This is the floor of a small racing quadcopter; everything else is built up on it. 2,000 a year.

Positions are in mm from the centre, x sideways and y toward the tail:
- Four arms, 15 wide, lie on top along the diagonals. M3 screws from below hold each at 21.6 and 43 from the centre.
- Each arm carries 13 N upward at 116 from the centre.
- Eight M3 standoffs: (±13.5, -68.5), (±12.25, -31.5), (±15, 31.5), (±13.5, 61.5).
- Two upright camera plates, 1.5 thick, at x = ±14.75. Each has a tab 6 long and 1.9 deep at y = -59, and must not rattle. They stand 0.04 taller than the standoffs, so the frame screws clamp them between this plate and the top plate.
- A battery strap, 16 × 2, passes through at x = ±17, centred on y = 0.
- A cable tie, 2.5 × 1, passes through at x = ±8.5, y = 51.8.
- Light weight matters; use is outdoors and dry.

The plate is flat and full of holes, so I rout it from 2 mm glass-epoxy laminate. That is strong, insulating and just deeper than the camera tabs.

A narrow body joins the standoffs, and four stubs follow the arms. Each stub is 16.6 mm wide, slightly more than the arm, and ends 4.5 mm beyond the outer screw. Thrust pulls that screw up with 13 × 94.4/21.4 = 57 N. Inboard of that screw the stub widens into the body through rounded corners, but the moment grows to 13 × 94.4 = 1,230 N mm at the inner screw. At a rear stub only 18.1 mm of plate is left there, between the outer edge and the window and less the hole. If the plate alone takes the moment, it sees 1,230 × 6/(18.1 × 2²) = 102 MPa, and phenolic laminate breaks at about 100 to 135 MPa. That leaves no margin. Glass-epoxy breaks at about 340 MPa, 3.3 times the load, and is about a third heavier: the plate weighs 21 g, some 5 g more than in phenolic. The glass fibres run along and across the sheet, so I lay the plate at 45° on it and they follow the stubs. I still want a load test.

Screw holes are 3.2 mm. Strap slots are 18.4 × 2.2 mm. The camera slots have 0.1 mm of play, so the tabs drop in and the clamping stops the rattle, and a small relief in each corner lets a square tab seat despite the round cutter. Two windows take out weight.

CAD program (CadQuery, mm):

```python
"""Bottom plate."""

from math import sin, sqrt, tan
import cadquery as cq

PLATE_T = 2  # glass-epoxy laminate, its fibres along the stubs
ARM_BOLT_AT = 43
STUB_W = 16.6
STUB_END = 47.5
BODY_HALF = 17.3
M3_HOLE = 3.2
SLOT_W = 1.6
STANDOFF_PAIRS = [(13.5, -68.5), (12.25, -31.5), (15, 31.5), (13.5, 61.5)]
(NOSE_X, NOSE_Y), (TAIL_X, TAIL_Y) = STANDOFF_PAIRS[0], STANDOFF_PAIRS[3]
EYE_R = 3.3
STRAP_SLOT_W = 2.2  # for straps up to 2 thick
BOTTOM_STRAP_SLOT = (17, 0, 18.4)  # x, y, length; for a 16 mm strap
TIE_SLOT = (8.5, 51.8, 4.4)
BOTTOM_WINDOWS = [(-43, 16, 13), (24.5, 14, 11)]  # y, width, length
CAM_W = 28
CAM_PLATE_T = 1.5
CAM_PLATE_X = (CAM_W + CAM_PLATE_T) / 2
CAM_TAB_BOTTOM = (-59, 6)
TAB_PLAY = 0.1
DOG_BONE_R = 0.45  # in the corners of the tabs' slots
ROTORS = {
    "front left": (1, -1, 1, -21),
    "rear left": (1, 1, -1, 33),
    "rear right": (-1, 1, 1, 25),
    "front right": (-1, -1, -1, -28),
}
STACK_PITCH = 30.5
STACK_AT = STACK_PITCH / sqrt(2)


def rounded(corners):
    """A closed outline from corners (x, y, radius), each rounded by its own radius."""
    points = [cq.Vector(x, y) for x, y, _ in corners]
    ends = []
    for k, ((_, _, r), p) in enumerate(zip(corners, points)):
        back, on = (points[k - 1] - p).normalized(), (points[(k + 1) % len(points)] - p).normalized()
        half = back.getAngle(on) / 2
        ends.append((p + back * (r / tan(half)), p + (back + on).normalized() * (r / sin(half) - r), p + on * (r / tan(half))))
    last = ends[-1][2]
    outline = cq.Workplane("XY").moveTo(last.x, last.y)
    for a, middle, b in ends:
        if (a - last).Length > 1e-6:
            outline = outline.lineTo(a.x, a.y)
        outline = outline.threePointArc((middle.x, middle.y), (b.x, b.y))
        last = b
    return outline.close()


def both_sides(half):
    """The corners of one side, followed by their mirror images."""
    return half + [(-c[0], *c[1:]) for c in reversed(half) if c[0]]


def pairs(points):
    return [(side * x, y) for x, y in points for side in (1, -1)]


def on_arm(along, across, side=1, end=1):
    """x and y of a point of an arm; across counts toward the craft's middle line."""
    return side * (along - across) / sqrt(2), end * (along + across) / sqrt(2)


def tab_slot(length):
    """The cutter for a camera plate's tab, with a dog-bone in each corner."""
    width, length, inset = CAM_PLATE_T + TAB_PLAY, length + TAB_PLAY, 0.68 * DOG_BONE_R
    return (
        cq.Workplane("XY")
        .rect(width, length)
        .extrude(PLATE_T)
        .rarray(width - 2 * inset, length - 2 * inset, 2, 2)
        .circle(DOG_BONE_R)
        .extrude(PLATE_T)
    )


STANDOFFS = pairs(STANDOFF_PAIRS)
COLUMNS = [on_arm(STACK_AT, 0, side, end) for side, end, *_ in ROTORS.values()]
ARM_BOLTS = [on_arm(ARM_BOLT_AT, 0, side, end) for side, end, *_ in ROTORS.values()]

edge = STUB_W / 2
crotch = BODY_HALF + edge * sqrt(2)
half = [
    (8.5, NOSE_Y + 2, 2), (NOSE_X - 2.5, NOSE_Y - EYE_R, 3), (BODY_HALF, NOSE_Y - EYE_R, EYE_R),
    (BODY_HALF, -crotch, 3.5), (*on_arm(STUB_END, edge, 1, -1), 2), (*on_arm(STUB_END, -edge, 1, -1), 4),
    (edge * sqrt(2), 0, 20.5),
    (*on_arm(STUB_END, -edge), 4), (*on_arm(STUB_END, edge), 2), (BODY_HALF, crotch, 3.5),
    (BODY_HALF, TAIL_Y + EYE_R, EYE_R),
]
plate = rounded(both_sides(half)).extrude(PLATE_T)

for y, width, length in BOTTOM_WINDOWS:
    window = (
        cq.Workplane("XY", origin=(0, y, 0))
        .rect(width, length)
        .extrude(PLATE_T)
        .edges("|Z")
        .fillet(4)
    )
    plate = plate.cut(window)

for (x, y, length), width in ((BOTTOM_STRAP_SLOT, STRAP_SLOT_W), (TIE_SLOT, SLOT_W)):
    slots = cq.Workplane("XY").pushPoints(pairs([(x, y)])).slot2D(length, width, 90).extrude(PLATE_T)
    plate = plate.cut(slots)

for x, y in pairs([(CAM_PLATE_X, CAM_TAB_BOTTOM[0])]):
    plate = plate.cut(tab_slot(CAM_TAB_BOTTOM[1]).translate((x, y, 0)))

holes = (
    cq.Workplane("XY")
    .pushPoints(STANDOFFS + COLUMNS + ARM_BOLTS)
    .circle(M3_HOLE / 2)
    .extrude(PLATE_T)
)
result = plate.cut(holes)
```
